The base of a benchtop assembly machine needs a floor that closes it from below and lets in cooling air. x runs from the middle, y from the shell's front bottom edge.

- The shell's bottom edges lie at y = 0, y = 799 and x = ±555. Front and side panels have 20 mm laps that rest on the floor, and the rear panel stands on it. All are welded on.
- Four frame pads, 56 mm square, stand at x = ±467, y = 55 and 685. M8 screws come up through the floor from the feet and clamp it; the 150 kg machine rests there.
- Three runners for a 15 kg drawer, 20 mm wide, are welded on at x = 0 and ±382, from y = 115 to 785.
- A cable clip takes an M4 screw from above at x = -414, y = 615.
- A rear fan moves 64 m³/h; air enters near the front at under 4 m/s.
- 300 a year.

The frame pads and feet clamp the floor directly, so only the 15 kg drawer bends it, and the runners stiffen it there. Flat 1.5 mm DC01 is enough, laser-cut and welded into the shell before powder coating.

I make it 1,108 x 798 mm. It stops 1 mm inside the shell's front and side lines, which leaves a step for the weld. The foot holes are 10 mm for M8, so the feet still line up after welding. A 5.4 mm hole takes a self-clinching M4 nut for the cable clip.

Air enters through 24 slots of 50 x 5 mm, about 5,900 mm² in all. At 64 m³/h that gives 3.0 m/s. The slots lie between y = 40 and 90, behind the front panel's lap and ahead of the runners, so nothing covers them. The outline and slots have their edges broken by 0.2 mm, because hands and cables touch them.

The model, in CadQuery:

```python
"""Floor. The shell's front bottom edge is at y = 5 here, so every y is 5 mm more than in the brief; z runs up from the floor's underside."""

import cadquery as cq

SIDES = (-1, 1)
CLINCH_HOLE = 5.4
EDGE_BREAK = 0.2  # on cut edges that a hand or a cable meets
SHELL_T = 1.5
HALF_FLOOR = 555
BASE_REAR = 804
FLOOR_Y = 5
FRAME_X = 467
POST_Y = (60, 690)
FEET = [(s * FRAME_X, y) for s in SIDES for y in POST_Y]
FLOOR_CLIP_AT = (-414, 620)

floor = cq.Workplane(origin=(0, FLOOR_Y + 1, 0)).box(
    2 * (HALF_FLOOR - 1), BASE_REAR - FLOOR_Y - 1, SHELL_T, centered=(True, False, False)
)

# air inlet
inlet = cq.Workplane(origin=(0, 70, 0)).rarray(14, 1, 24, 1).slot2D(50, 5, 90).extrude(SHELL_T)
floor = floor.cut(inlet)

# Sheet too large for the tumbler is deburred on both faces, all but its screw holes.
floor = floor.faces("|Z").edges().chamfer(EDGE_BREAK)

feet_holes = cq.Workplane().pushPoints(FEET).circle(10 / 2).extrude(SHELL_T)
clip_hole = cq.Workplane().pushPoints([FLOOR_CLIP_AT]).circle(CLINCH_HOLE / 2).extrude(SHELL_T)
floor = floor.cut(feet_holes).cut(clip_hole)

result = floor
```
